A practice workpiece for a training plant that feeds, grips, drops and sorts discs. This is the metal one. Students handle it all day and drop it often.

The plant sets these limits:
- It travels flat in a lane 31.5 wide.
- Two gripper fingers with hollows of 16.5 radius close on it; each can move just under 2 mm.
- It falls through a round guide of 34 bore and must not wedge there, even if it tilts.
- The belt that carries it runs 18 mm below the guide and the sensors. The first sensor detects any metal within 4 mm.
- Mass: at most 0.1 kg.

One goes with each plant, 200 a year.

A diameter of 30 leaves 1.5 mm of play in the lane. The fingers meet it after 1.5 mm of travel, with almost 0.5 to spare.

The sensor wants the top within 4 mm and the guide must clear it, so the height is 16: 2 mm under both. Being almost twice as wide as high, the disc also lies flat by itself.

Wedging decides the edges. A sharp 30 × 16 disc measures 34.0 across its diagonal, exactly the guide's bore. A 1 mm chamfer on both rims brings that down to 33.1, so a tilted disc can't jam. The chamfer is kinder to fingers too.

I turn it from 6061 bar and anodise it against handling. It weighs 30 g, well below the limit.

The part in CadQuery (millimetres):

```python
"""Metal part."""

import cadquery as cq

PART_D, PART_H, PART_EDGE = 30, 16, 1

result = (
    cq.Workplane("XY")
    .circle(PART_D / 2)
    .extrude(PART_H)
    .edges("%CIRCLE")
    .chamfer(PART_EDGE)
)
```
